The shell of an outdoor 800 A terminal box, 3,000 a year, carries all its other parts. From the middle of the back's outer face at its foot (x right seen from behind, y forward, z up), it meets a hood 471 x 289 mm inside, underside at z 1369.5, a 463 x 283 mm floor, and 1/4-20 screws at (x; z) for the cover (±220; 80, 640, 1200), wall rail (±57, ±158; 890), upper brackets (±184.5; 1331), insulators (-178, 209.5; 654, 741, 981.5) and the neutral's bonding strap (-118; 621.5), with 4.8 mm rivets for lower brackets (±184.5; 20). Four live bars cross both sides at z 667 to 959; their joint nuts at x -212, y 86 to 113, are turned from the front and need 13 mm of air to steel, and bolts at (y; z) (80; 608) and (38, 122; 1018) squeeze a seal on each side.

Everything hangs on this piece, so I fold back, sides and 22 mm front lips from one sheet of galvanised DX51D, 1.5 mm thick, punched on a turret and bent on the brake. At 466 mm wide it leaves 2.5 mm a side under the hood, which sits on 20 mm ledges. The lips are cut back 12 mm before the bars; uncut, their edge at x -211 would stand across the joint nuts' axes. The side openings, 350 x 86 mm, keep just over 13 mm from the nuts. A bead pressed 3 mm inwards before each opening stiffens the wall against the seal's push.

Holes for clinch nuts serve the cover, rail and upper brackets. The screws of the insulators and the bonding strap get tapped collars, 2.8 mm long with the sheet. That is only 2.2 turns, so these screws are limited to 3 N m.

The model, in CadQuery:

```python
"""Body."""

import cadquery as cq

HEIGHT = 1371
SHEET, BEND_R = 1.5, 1.5  # 16 gauge for the whole enclosure, and its inside bend radius
UNC_14 = (6.35, 1.27)
CLEAR_14 = 7.1
CLEAR_516 = 8.7
RIVET_HOLE = 5
BODY_W = 466
BODY_D = 286
SIDE = BODY_W / 2
BODY_H = HEIGHT - 2 * SHEET - BEND_R
LIP, LIP_CUT = 22, (12, 276)  # front lips, cut back for the wrench in front of the bus
LEDGE, LEDGE_Y = 20, (25, 255)  # ledges that the hood is welded on
COLLAR_H = 1.3  # tapped collars of 2.2 turns; their screws are tightened to 3 N m, a third of what strips them
CLINCH_HOLE = 8.75
DIMPLE_D, DIMPLE_H, SPARE_D, SPARE_HOLE = 5, 1.2, 5.5, (54, 494)  # the open hole faces the wall, below all live parts
DIMPLES = [(-35, 1047), (105, 1047), (41, 639), (117.5, 639), (54, 624), (105, 624),
           (105, 494), (41, 428), (117.5, 428)]
COVER_SCREWS = [(s * (SIDE - 13), z) for z in (80, 640, 1200) for s in (-1, 1)]
RAIL_Z = 890
RAIL_SCREWS = (-158, -57, 57, 158)
BRACKET_X = 184.5
TOP_Z = 1331
FOOT_Z = 20
BUS_Y, BUS_Z = 80, 813
WINDOW, WINDOW_R = (350, 86), 5
BEAD, BEAD_R, BEAD_H, BEAD_Y = (480, 24), 6, 3, 75  # it keeps the wall from bowing away from the gasket
GANG = [(205, -42), (205, 42), (-205, 0)]  # ganging screws: up and across from the window's middle
SUPPORT_X, SUPPORT_Z, LUG_SCREW_Z = (-178, 209.5), (981.5, 741), 654
STRAP_X, STRAP_Z = -118, 621.5
TOP_PIVOTS = [(s * BRACKET_X, TOP_Z) for s in (-1, 1)]
FOOT_PIVOTS = [(s * BRACKET_X, FOOT_Z) for s in (-1, 1)]
RAIL_HOLES = [(x, RAIL_Z) for x in RAIL_SCREWS]
SUPPORT_HOLES = [(x, z) for z in (*SUPPORT_Z, LUG_SCREW_Z) for x in SUPPORT_X]
GROUND_SCREW = (STRAP_X, STRAP_Z)


def backward(y):
    """A workplane whose z axis points to the building's wall, and whose y axis points up."""
    return cq.Workplane("XZ", origin=(0, y, 0))


def sideways(side, x):
    """The middle of a side window: its z axis points out of the box, its x axis up."""
    return cq.Workplane(cq.Plane((side * x, BUS_Y, BUS_Z), (0, 0, 1), (side, 0, 0)))


COLLARS = SUPPORT_HOLES + [GROUND_SCREW]

# bent sheet: back, sides and front lips
inside = (
    cq.Workplane(origin=(0, SHEET, 0))
    .box(BODY_W - 2 * SHEET, BODY_D - 2 * SHEET, BODY_H, centered=(True, False, False))
    .edges("|Z").fillet(BEND_R)
)
body = (
    cq.Workplane()
    .box(BODY_W, BODY_D, BODY_H, centered=(True, False, False))
    .edges("|Z").fillet(BEND_R + SHEET)
    .cut(inside)
    .cut(cq.Workplane(origin=(0, BODY_D, BODY_H / 2)).box(2 * (SIDE - LIP), 2 * SHEET, BODY_H))
    .cut(cq.Workplane(origin=(0, BODY_D, BUS_Z)).box(2 * (SIDE - LIP + LIP_CUT[0]), 2 * SHEET, LIP_CUT[1]))
)

ledge = (
    backward(LEDGE_Y[0])
    .moveTo(SIDE, BODY_H - SHEET)
    .vLine(SHEET)
    .tangentArcPoint((-BEND_R - SHEET, BEND_R + SHEET))
    .hLineTo(SIDE - LEDGE)
    .vLine(-SHEET)
    .hLineTo(SIDE - SHEET - BEND_R)
    .tangentArcPoint((BEND_R, -BEND_R))
    .vLineTo(BODY_H - SHEET)
    .close()
    .extrude(LEDGE_Y[0] - LEDGE_Y[1])
)
body = body.union(ledge).union(ledge.mirror("YZ"))

# studs at the left, holes for a neighbour's studs at the right
for s, d in ((-1, CLEAR_14), (1, CLEAR_516)):
    window = (
        sideways(s, SIDE)
        .sketch().rect(*WINDOW).vertices().fillet(WINDOW_R).finalize()
        .extrude(-SHEET)
    )
    bead_inside, bead_outside = [
        cq.Workplane(cq.Plane((s * u, BUS_Y + BEAD_Y, BUS_Z), (0, 0, 1), (-s, 0, 0)))
        .sketch().rect(*[size + 2 * BEAD_H for size in BEAD]).vertices().fillet(BEAD_R + BEAD_H).finalize()
        .extrude(BEAD_H, taper=45)
        for u in (SIDE - SHEET, SIDE)
    ]
    gang_holes = sideways(s, SIDE).pushPoints(GANG).circle(d / 2).extrude(-SHEET)
    body = body.cut(window).union(bead_inside).cut(bead_outside).cut(gang_holes)

# clinch nuts
body = body.cut(backward(0).pushPoints(RAIL_HOLES + TOP_PIVOTS).circle(CLINCH_HOLE / 2).extrude(-SHEET))
body = body.cut(backward(BODY_D).pushPoints(COVER_SCREWS).circle(CLINCH_HOLE / 2).extrude(SHEET))

# tapped collars
body = body.union(backward(0).pushPoints(COLLARS).circle((UNC_14[0] + SHEET) / 2).extrude(COLLAR_H))
body = body.cut(backward(0).pushPoints(COLLARS).circle(UNC_14[0] / 2).extrude(SHEET, both=True))

# dimples
dimples, hollows = [
    backward(y).pushPoints(DIMPLES).circle(DIMPLE_D / 2 + DIMPLE_H).extrude(DIMPLE_H, taper=45)
    for y in (0, SHEET)
]
body = body.union(dimples).cut(hollows)

# rivet holes and the spare hole
body = body.cut(backward(0).pushPoints(FOOT_PIVOTS).circle(RIVET_HOLE / 2).extrude(-SHEET))
body = body.cut(backward(0).pushPoints([SPARE_HOLE]).circle(SPARE_D / 2).extrude(-SHEET))

result = body
```
